Two motor leads, 4 and 2.5 mm thick, leave a plastic drum through a notch in its top edge, and the drum turns by up to 96° whenever a mower's cutting height is set. This part holds the leads there so that they flex in their loops and not on the notch's edges. The notch is 12 mm wide and 9 mm deep in a curved wall up to about 3 mm thick, with a bore radius of 45.3 mm or a little more. A cap screwed on the drum closes the notch with a tongue 1 mm deep. The leads come with their plugs fitted, which are too big to thread through. Both sides are dry, and air may pass. The yearly need is 30,000.

Since the plugs are already on, the leads must go in sideways. Each hole is therefore open to the top through a slot half as wide as its lead, which the soft silicone lets the lead push past. The holes are 0.3 mm smaller than the leads, so they grip.

The body is 13.2 x 9.2 mm for an opening of 12 x 8 mm, which squeezes it by 0.6 mm on every side once the cap is on. It is 4.3 mm thick, enough for the wall and its curve across the notch. Lips 1.5 mm thick, inside and outside, reach 2.5 mm past the notch on either hand and stop it from sliding out. The slots need not close fully, as air may pass.

It is pressed in a plain two-plate mould, and its lips flex out of the cavity.

The part in build123d (millimetres):

```python
"""Cable seal. Two lips hold it in the drum's notch. The motor's leads are pressed in from above, plugs and all, and the cap squeezes it on them. Here y points up and z outward from the drum's bore; the origin lies midway up the closed notch."""

import math
from build123d import *

DRAFT = 1.0
LEAST_DRAFT = 0.6
LEAD_GRIP = 0.3
CABLE_NOTCH = (12, 9)
CAP_TONGUE = 1
CABLE_SEAL_SQUEEZE = 0.6
CABLE_SEAL_GROOVE, CABLE_SEAL_LIP = (-0.8, 3.5), 1.5  # from the drum's bore
MOTOR_LEADS = ((4, -2.4), (2.5, 2.8))  # windings and encoder: diameter, and place side by side


def slope(angle):
    return math.tan(math.radians(angle))


def contour(points, grow=0.0, z=0.0, least=0.0):
    """A closed outline through (x, y, corner radius), moved outward by grow; every corner has the least radius or more."""
    corners = [Vector(p[0], p[1], z) for p in points]
    ways = [(b - a).normalized() for a, b in zip(corners, corners[1:] + corners[:1])]
    hand = math.copysign(1, sum(a.cross(b).Z for a, b in zip(corners, corners[1:] + corners[:1])))
    ends, edges = [], []
    for point, corner, before, after in zip(points, corners, ways[-1:] + ways, ways):
        turn = math.atan2(before.cross(after).Z, before.dot(after))
        mean = before + after
        tip = corner + Vector(mean.Y, -mean.X).normalized() * (hand * grow / math.cos(turn / 2))
        r = max(point[2] + grow * hand * math.copysign(1, turn), 0.3, least) if len(point) > 2 and point[2] else least
        if not r:
            ends.append((tip, None, tip))
            continue
        leg = r * abs(math.tan(turn / 2))
        ends.append((tip - before * leg, tip + (after - before).normalized() * (r / math.cos(turn / 2) - r), tip + after * leg))
    for (start, middle, end), following in zip(ends, ends[1:] + ends[:1]):
        edges += [Edge.make_three_point_arc(start, middle, end)] if middle is not None else []
        edges.append(Edge.make_line(end, following[0]))
    return Wire(edges)


def prism(points, z0, z1, grow=0.0, draft=DRAFT, on=Plane.XY, least=0.0):
    """The outline at z0, drawn to z1 and narrowing by the draft on its way."""
    if not draft:
        return Solid.extrude(on * Face(contour(points, grow, z0, least)), on.z_dir * (z1 - z0))
    return Solid.make_loft([on * contour(points, grow, z0, least), on * contour(points, grow - abs(z1 - z0) * slope(draft), z1, least)], ruled=True)


def oblong(x, y, length, width, r=0.0):
    return [(x + a * length / 2, y + b * width / 2, r) for a, b in ((1, 1), (-1, 1), (-1, -1), (1, -1))]


def block(x0, x1, y0, y1, z0, z1):
    return Solid.make_box(abs(x1 - x0), abs(y1 - y0), abs(z1 - z0), Plane((min(x0, x1), min(y0, y1), min(z0, z1))))


def peg(x, y, z0, z1, d, draft=LEAST_DRAFT, on=Plane.XY):
    """A round boss or core pin of diameter d at z0, narrowing toward z1."""
    base = Plane(on.from_local_coords((x, y, z0)), on.x_dir, on.z_dir * math.copysign(1, z1 - z0))
    return Solid.make_cone(d / 2, d / 2 - abs(z1 - z0) * slope(draft), abs(z1 - z0), base) if draft else Solid.make_cylinder(d / 2, abs(z1 - z0), base)


def pin(x, y, z0, z1, d, on=Plane.XY):
    return peg(x, y, z0, z1, d, 0, on)


(width, depth), (z0, z1), lip = CABLE_NOTCH, CABLE_SEAL_GROOVE, CABLE_SEAL_LIP
height = depth - CAP_TONGUE
with BuildPart() as seal:
    add(prism(oblong(0, 0, width + 2 * CABLE_SEAL_SQUEEZE, height + 2 * CABLE_SEAL_SQUEEZE), z0, z1, draft=0))
    add([prism(oblong(0, 0, width + 5, height), z0, z0 - lip, draft=0), prism(oblong(0, -lip / 2, width + 5, height + lip), z1, z1 + lip, draft=0)])
    add([shape for d, x in MOTOR_LEADS for shape in (pin(x, -0.5, -5, 8, d - LEAD_GRIP), block(x - d / 4, x + d / 4, -0.5, depth, -5, 8))], mode=Mode.SUBTRACT)

result = seal.part
```
